On a rehabilitation glove, a small plastic seat on top of the fingertip cloth holds the end of an air bellows. This part clamps the seat from below, inside the pocket where the finger lies.

Requirements:
- Cloth: 2 mm neoprene, to be squeezed to 1.5 mm so that it cannot creep out.
- Seat: an ABS foot 1.5 mm thick with two 3.2 mm holes. From the middle of the anchor, x toward the fingertip, they are at x = -3.2, y = ±3 mm.
- Above the foot, the joint may take up 1.7 mm in height. An upright arm begins at x = -0.4 mm.
- The bellows tilts the seat and pulls on the two holes with 25 N in all.
- The underside faces the finger. It may stand no more than 2 mm below the cloth, with no sharp edges, and stay within the 13 by 16 mm anchor.
- The joint is permanent.
- Yearly need: 100,000.

A permanent joint with little height suggests heat staking. The plate and its two pins are one ABS moulding, made in a plain two-plate tool.

The plate is 7 by 11 mm and 1.2 mm thick, with 2 mm corners. Its lower edge is rounded by 0.7 mm toward the finger.

The pins are 3 mm at the root and taper slightly for release. They pass through 1.5 mm of squeezed cloth and the 1.5 mm foot. Above it they are formed hot into heads 5.4 mm wide and 1.5 mm high, which stay under the 1.7 mm limit. The heads end at x = -0.5 mm, just clear of the arm, and leave 0.6 mm between each other.

Each pin carries 12.5 N on about 6.8 mm², or 1.8 MPa. Two pins also stop the seat from turning. To fill the heads, the pins are moulded about 5 mm longer than the finished grip.

The model, in CadQuery:

```python
"""Tip rivet."""

from math import pi, radians, tan
import cadquery as cq

TIP_L = 13
DRAFT = 0.6
LEAN = tan(radians(DRAFT))
GRIP = 1.5  # seat and rivet plate squeeze the cloth to this
FOOT_T = 1.5
PIN_D = 3
STAKE_D = 5.4
STAKE_H = 1.5
STAKE_R = 0.7
TIP_PINS = ((-3.2, -3), (-3.2, 3))
PLATE_T = 1.2
TIP_PLATE_L = 7
TIP_PLATE_W = 11


def rivet(plate, pins, headed):
    """A plate under the cloth. Its two pins pass the cloth and the seat's foot, and are headed hot; as moulded they stand 1.65 diameters proud."""
    head = cq.Workplane("XY").circle(STAKE_D / 2).extrude(STAKE_H).faces(">Z").edges().fillet(STAKE_R)
    length = GRIP + FOOT_T + (0 if headed else head.val().Volume() / (pi * (PIN_D - 0.1) ** 2 / 4))
    pin = cq.Workplane(obj=cq.Solid.makeCone(PIN_D / 2, PIN_D / 2 - length * LEAN, length))
    if headed:
        pin = pin.union(head.translate((0, 0, GRIP + FOOT_T)))
    else:
        pin = pin.faces(">Z").edges().chamfer(0.3)
    part = cq.Workplane("XY").placeSketch(plate).extrude(-PLATE_T).faces("<Z").edges().fillet(0.7)
    for x, y in pins:
        part = part.union(pin.translate((x, y, 0)))
    return part


headed = True

plate = (
    cq.Sketch()
    .push([((TIP_PLATE_L - TIP_L) / 2, 0)])
    .rect(TIP_PLATE_L, TIP_PLATE_W)
    .reset()
    .vertices()
    .fillet(2)
    .reset()
)

result = rivet(plate, TIP_PINS, headed)
```
